Chips must stay out of a lathe chuck's gears, and its loose scroll ring must not drop back onto the pinions. One piece at the rear does both. Heights are in mm from the chuck's rear face, radii from its axis.

- Hub: 123.97 across, end face at height 18, three M8 holes on a 105 circle, midway between the pinions.
- Cavity: 200 across, open to the rear at height 5. The adapter's spigot reaches 4.5.
- Scroll: flat back face at height 44, radii 62.5 to 71. Leave it about 0.1 of play. Tooth forces push it away from this piece.
- Three pinions at 120°, axes radial at height 29, already in place: pilots 14.95 across out to radius 71, then a toothed cone growing from 12.9 to 18.05 radius at radius 99.
- 70 mm bar passes through the middle.
- 3,000 a year.

With the tooth forces pointing the other way, this piece carries little, and its hollows suit a casting. I sand cast it in iron and turn only where it fits.

A plate from height 5.5 to 13 mm closes the cavity, 1 mm clear of the spigot. A collar with a 124.2 mm bore centres it on the hub and rises to 43.9 mm, just short of the scroll.

The pinions are already in when it goes on from the rear. Three notches, open towards the front, therefore let the collar pass their pilots. The tooth tips come down to 10.95 mm, below the plate's inner face, so cone-shaped reliefs are cast in with 2 mm of clearance; that allows for the rough casting. The plate is still 3.3 mm thick at the thinnest place. The collar's outside and the notches have 1.5 degrees of draft. The M8 cap screws' heads are sunk 0.5 mm below the rear face.

The part in FreeCAD (millimetres):

```python
"""Cover."""

import FreeCAD as App
import Part
from FreeCAD import Vector
from math import atan, cos, radians, tan

BODY_D = 250
EDGE = 0.5
JAW_ANGLES = (-90, 30, 150)
PINION_ANGLES = [a + 60 for a in JAW_ANGLES]  # midway between the jaws
CAVITY_D = 200
JOURNAL_D, HUB_Z = 124, 18  # the scroll's journal, which is ground to suit its hub, and the hub's free end
MODULE, PINION_TEETH, RING_TEETH = 3, 10, 66
ADDENDUM = 0.9
SHIFT = 0.1
PINION_Z, TOE_R, HEEL_R = 29, 71, MODULE * RING_TEETH / 2
PITCH_CONE = atan(PINION_TEETH / RING_TEETH)
CONE_LENGTH = HEEL_R / cos(PITCH_CONE)
PINION_TIP = tan(PITCH_CONE + atan((ADDENDUM + SHIFT) * MODULE / CONE_LENGTH))  # slope of the tips
SCROLL_BACK = 44
FLOAT = 0.2
COVER_D, COVER_BORE, COVER_Z, COVER_TOP = CAVITY_D - 0.4, 86, 5.5, 13
COLLAR_D, COLLAR_BORE, COLLAR_TOP = 136, JOURNAL_D + 0.2, SCROLL_BACK - FLOAT / 2
NOTCH_W, NOTCH_Z, TIP_CLEAR, DRAFT, CAST_R = 21, 19.6, 2, 1.5, 3  # cast reliefs for the pinions
COLLAR_FOOT = COLLAR_D / 2 + (COLLAR_TOP - COVER_TOP) * tan(radians(DRAFT))
SCREW_PCD = 105
SCREW_Z = 14
SCREW_HOLE = 9
SCREW_SINK = 14.5

ORIGIN, Z_AXIS = Vector(0, 0, 0), Vector(0, 0, 1)


def notch():
    """The relief that lets a pinion's pilot through the collar, and clears its teeth."""
    near, far = TOE_R + CAST_R, BODY_D / 2
    foot, top = NOTCH_W / 2 - COLLAR_TOP * tan(radians(DRAFT)), NOTCH_W / 2
    section = [(-foot, NOTCH_Z), (foot, NOTCH_Z), (top, NOTCH_Z + COLLAR_TOP), (-top, NOTCH_Z + COLLAR_TOP)]
    points = [Vector(COVER_BORE / 2, y, z) for y, z in section]
    pilot = Part.Face(Part.makePolygon(points + points[:1])).extrude(Vector(TOE_R - COVER_BORE / 2, 0, 0))
    bottom = [
        e for e in pilot.Edges
        if all(abs(v.Z - NOTCH_Z) < 1e-6 for v in e.Vertexes)
        and abs(e.Vertexes[0].X - e.Vertexes[1].X) > 1e-6
    ]
    pilot = pilot.makeFillet(CAST_R, bottom)
    teeth = Part.makeCone(near * PINION_TIP + TIP_CLEAR, far * PINION_TIP + TIP_CLEAR, far - near,
                          Vector(near, 0, PINION_Z), Vector(1, 0, 0))
    return pilot.fuse(teeth)


bore, seat, rim = COVER_BORE / 2, COLLAR_BORE / 2, COVER_D / 2
profile = [(bore, COVER_Z), (rim, COVER_Z), (rim, COVER_TOP), (COLLAR_FOOT, COVER_TOP), (COLLAR_D / 2, COLLAR_TOP),
           (seat + EDGE, COLLAR_TOP), (seat, COLLAR_TOP - EDGE), (seat, HUB_Z), (bore, HUB_Z)]
points = [Vector(0, r, z) for r, z in profile]  # the seam falls in a notch
cover = Part.Face(Part.makePolygon(points + points[:1])).revolve(ORIGIN, Z_AXIS, 360)
collar_foot = [e for e in cover.Edges
               if isinstance(e.Curve, Part.Circle) and abs(e.Curve.Radius - COLLAR_FOOT) < 1e-6]
cover = cover.makeFillet(CAST_R, collar_foot)  # the collar's foot

for angle in PINION_ANGLES:
    cover = cover.cut(notch().rotated(ORIGIN, Z_AXIS, angle))

# the screws' heads sink into the underside
centre = Vector(SCREW_PCD / 2, 0, COVER_Z)
hole = Part.makeCylinder(SCREW_HOLE / 2, HUB_Z - COVER_Z, centre)
sink = Part.makeCylinder(SCREW_SINK / 2, SCREW_Z - COVER_Z, centre)
for angle in JAW_ANGLES:
    cover = cover.cut([s.rotated(ORIGIN, Z_AXIS, angle) for s in (hole, sink)])

result = cover
Part.show(result)
```
